This shaft carries a robot's swinging arm and turns inside a hollow wheel sleeve. Two of them meet in the middle of the hull. Quantity: 400 a year. Positions are in mm from the hull's centre plane.

- Coupling, 25.02 bore, up to 49; key 8 × 7 × 45 centred at 25.5.
- Drive clutch, on one shaft of each pair, same bore; key centred at 74. It slips at 130 N m. Its gear adds 3.3 kN sideways at 99.
- Needle bearing without an inner ring, 25 bore, at 114–126.
- Ball bearing 25 × 37 × 7 at 184–191, held by a snap ring outside it.
- Lip seal for a 25 shaft at 197–205, in grit and water.
- Arm hub, 25.02 bore, from 229; key centred at 254, M8 end screw at 279.

The sleeve's bore is 28 inside 114 and 33 from 128 to 184. The shaft goes in from outside, and the ball bearing follows over its outer end.

The needles run straight on the shaft, so it must be hard there: 42CrMo4, turned, induction-hardened and ground to 24.99 mm.

A 28.6 mm collar stops the ball bearing at 184. It passes the 33 mm bore but not the 28 mm one, so the shaft can only enter from outside. Beyond the snap ring's groove the shaft is hard-chromed against the seal's lip. It is ground to 24.95 mm first, so it is 24.98 mm when plated and the bearing still slides over it.

To save weight, the shaft is waisted to 20 mm between the bearings, and a 13 mm bore runs from the inner end to 96. The waist sees 83 MPa of shear at 130 N m (16T/πd³). The thinnest place is the 2 mm between keyway and bore, at about 120 MPa: 130,000 / (2 × 266 × 2).

All three keyways lie in one line and are milled in one setup.

The part in OpenSCAD (millimetres):

```openscad
// Half shaft.

$fn = 96;

PITCH = 1.25;  // M8
BEARING = [25, 37, 7];  // 6805
NEEDLE = [25, 32, 12];  // HK 2512, 15 kN static: it bears 4.3 kN, as the clutch's gear pushes with 3.3 kN beyond it
SHAFT_CLIP = [24.2, 1.3];  // flat snap ring: groove, its width
GRIP = 0.02;
SLEEVE_AT = 114;
SHAFT_D = 25;
SHAFT_BAR = 28.575;
SHAFT_GAP = 0.5;
SHAFT_END_AT = 279;
SHAFT_SPAN = 77;
SHAFT_TAP = 20;
JOURNAL = SHAFT_D - 0.01;  // g5: the shaft slides into its bearings by hand
CHROME = 0.015;  // on the half shaft, outside its snap ring
UNDER_CHROME = JOURNAL - 0.01 - 2 * CHROME;  // ground so, it is 24.98 when plated, and the bearing passes over it to its bare seat
// to save weight
SHAFT_WAIST = 20;
SHAFT_COLLAR_L = 4;
SHAFT_RAMP = 12;
SHAFT_BORE = 13;
SHAFT_BORE_DEEP = 96;
// DIN 6885 A 8 x 7, 94 MPa when the limiter slips: length, middles
SHAFT_KEY = 45;
SHAFT_KEYS = [25.5, 74, 254];  // coupling, limiter, hub
KEY_WIDTH = 8;
KEYWAY = [7, 4, 3.3];  // its height, depth in the shaft, depth in the hub

TAP_D = 8;
TAP_CORE = 6.8;
END_CHAMFER = 1;
COLLAR_CHAMFER = 0.3;

function drilled_depth(depth) = depth + 2 * PITCH;

function point_of(d) = d / 2 / tan(59);

SHAFT_COLLAR = SLEEVE_AT + SHAFT_SPAN - BEARING[2];
SHAFT_RACE_END = SLEEVE_AT + NEEDLE[2] + 3;
SHAFT_CLIP_AT = SLEEVE_AT + SHAFT_SPAN;
SHAFT_CHROME_AT = SHAFT_CLIP_AT + SHAFT_CLIP[1];
SHAFT_WAIST_AT = SHAFT_RACE_END + SHAFT_RAMP * (JOURNAL - SHAFT_WAIST) / (SHAFT_BAR - SHAFT_WAIST);

// The points [radius, z] of the half section
SHAFT_SECTION = [
    // bore
    [0, SHAFT_BORE_DEEP + point_of(SHAFT_BORE)],
    [SHAFT_BORE / 2, SHAFT_BORE_DEEP],
    [SHAFT_BORE / 2, SHAFT_GAP],
    // journal and waist
    [JOURNAL / 2 - END_CHAMFER, SHAFT_GAP],
    [JOURNAL / 2, SHAFT_GAP + END_CHAMFER],
    [JOURNAL / 2, SHAFT_RACE_END],
    [SHAFT_WAIST / 2, SHAFT_WAIST_AT],
    [SHAFT_WAIST / 2, SHAFT_COLLAR - SHAFT_COLLAR_L - SHAFT_RAMP],
    // collar
    [SHAFT_BAR / 2, SHAFT_COLLAR - SHAFT_COLLAR_L],
    [SHAFT_BAR / 2, SHAFT_COLLAR - COLLAR_CHAMFER],
    [SHAFT_BAR / 2 - COLLAR_CHAMFER, SHAFT_COLLAR],
    [JOURNAL / 2, SHAFT_COLLAR],
    // snap ring's groove
    [JOURNAL / 2, SHAFT_CLIP_AT],
    [SHAFT_CLIP[0] / 2, SHAFT_CLIP_AT],
    [SHAFT_CLIP[0] / 2, SHAFT_CHROME_AT],
    // chromed end
    [UNDER_CHROME / 2, SHAFT_CHROME_AT],
    [UNDER_CHROME / 2, SHAFT_END_AT - END_CHAMFER],
    [UNDER_CHROME / 2 - END_CHAMFER, SHAFT_END_AT],
    // blind tapped hole, from its mouth to the drill's point
    [TAP_D / 2, SHAFT_END_AT],
    [TAP_D / 2, SHAFT_END_AT - SHAFT_TAP],
    [TAP_CORE / 2, SHAFT_END_AT - SHAFT_TAP],
    [TAP_CORE / 2, SHAFT_END_AT - drilled_depth(SHAFT_TAP)],
    [0, SHAFT_END_AT - drilled_depth(SHAFT_TAP) - point_of(TAP_CORE)],
];

module shaft_keyway(d, width, middle, length) {
    slot = width - GRIP;  // P9
    translate([d / 2 - KEYWAY[1], 0, middle])
        rotate([0, 90, 0])
            linear_extrude(height = width)
                hull()
                    for (side = [-1, 1])
                        translate([side * (length - slot) / 2, 0])
                            circle(d = slot);
}

difference() {
    rotate_extrude()
        polygon(SHAFT_SECTION);
    for (middle = SHAFT_KEYS)
        shaft_keyway(SHAFT_D, KEY_WIDTH, middle, SHAFT_KEY);
}
```
